- When the robot reverses into a wall, the main switch's knob must not be the first thing to touch it.
- The switch's front plate, 64 × 64 mm, is the datum; its back seats on the guard. Four M4 screws on a 48 mm square pass through it into the switch body behind the panel, and a spindle needs a 12 mm hole.
- The knob stands 31.2 mm above that seat. Its disc is 38 mm across, and a hand must get round it to turn it by 60°.
- The drives can push with up to 285 N, straight at the wall.
- Sleeves and hands brush past, so no sharp corners.
- 20 a year.

The guard is a 2 mm strip folded into a U, with its base under the switch and a cheek on each side of the knob. The switch's own four screws clamp it, so it needs no fixings of its own.

The cheeks rise 36 mm above the seat, 4.8 mm further than the knob. Their straight edges, 48 mm each, take the 285 N at about 1.5 MPa.

Outside it is 84 mm wide. That leaves 80 mm between the cheeks, or 21 mm on each side of the knob's disc for the fingers. The switch plate also clears the inside bends. Above and below it is open, so the hand comes in freely and the base needs to be only as high as the plate, 64 mm.

5052 folds at a 2 mm inside radius. The outer corners are rounded to 8 mm, and the piece is tumbled before powder coating, so no edge catches a sleeve.

CAD program (FreeCAD, mm):

```python
"""Switch guard. Its cheeks meet a wall before the main switch's knob does.

Its back lies on the panel at z = 0, the switch's plate seats on z = 2, and y is up.
"""

import FreeCAD as App
import Part
from FreeCAD import Vector

SHEET = 2  # thickness
CLEAR = {3: 3.4, 4: 4.5, 5: 5.5, 6: 6.6, 8: 9}  # clearance holes by thread
GUARD_W, GUARD_H, GUARD_CORNER = 84, 38, 8  # stands out further than the main switch's knob
SWITCH_PLATE = 64
SWITCH_PITCH = 48
SWITCH_HOLE = 12


def square(x, y=None):
    """The four corners of a centred rectangle."""
    return [(i * x / 2, j * (y or x) / 2) for i in (-1, 1) for j in (-1, 1)]


def holes(diameter, points):
    return [Part.makeCylinder(diameter / 2, SHEET, Vector(x, y, 0)) for x, y in points]


def edges_at(shape, y, z):
    """The edges whose centres lie at this height and this far from the middle in y."""
    return [e for e in shape.Edges
            if abs(abs(e.CenterOfMass.y) - y) < 1e-4 and abs(e.CenterOfMass.z - z) < 1e-4]


half = GUARD_W / 2
inner = half - SHEET
outline = [(-half, GUARD_H), (-half, 0), (half, 0), (half, GUARD_H),
           (inner, GUARD_H), (inner, SHEET), (-inner, SHEET), (-inner, GUARD_H)]
section = [Vector(x, -SWITCH_PLATE / 2, z) for x, z in outline]
guard = Part.Face(Part.makePolygon(section + section[:1])).extrude(Vector(0, SWITCH_PLATE, 0))

# the bends, inside and outside
guard = guard.makeFillet(SHEET, edges_at(guard, 0, SHEET))
guard = guard.makeFillet(2 * SHEET, edges_at(guard, 0, 0))

# the cheeks' free corners
guard = guard.makeFillet(GUARD_CORNER, edges_at(guard, SWITCH_PLATE / 2, GUARD_H))

for diameter, points in ((CLEAR[4], square(SWITCH_PITCH)), (SWITCH_HOLE, [(0, 0)])):
    guard = guard.cut(holes(diameter, points))

result = guard
Part.show(result)
```
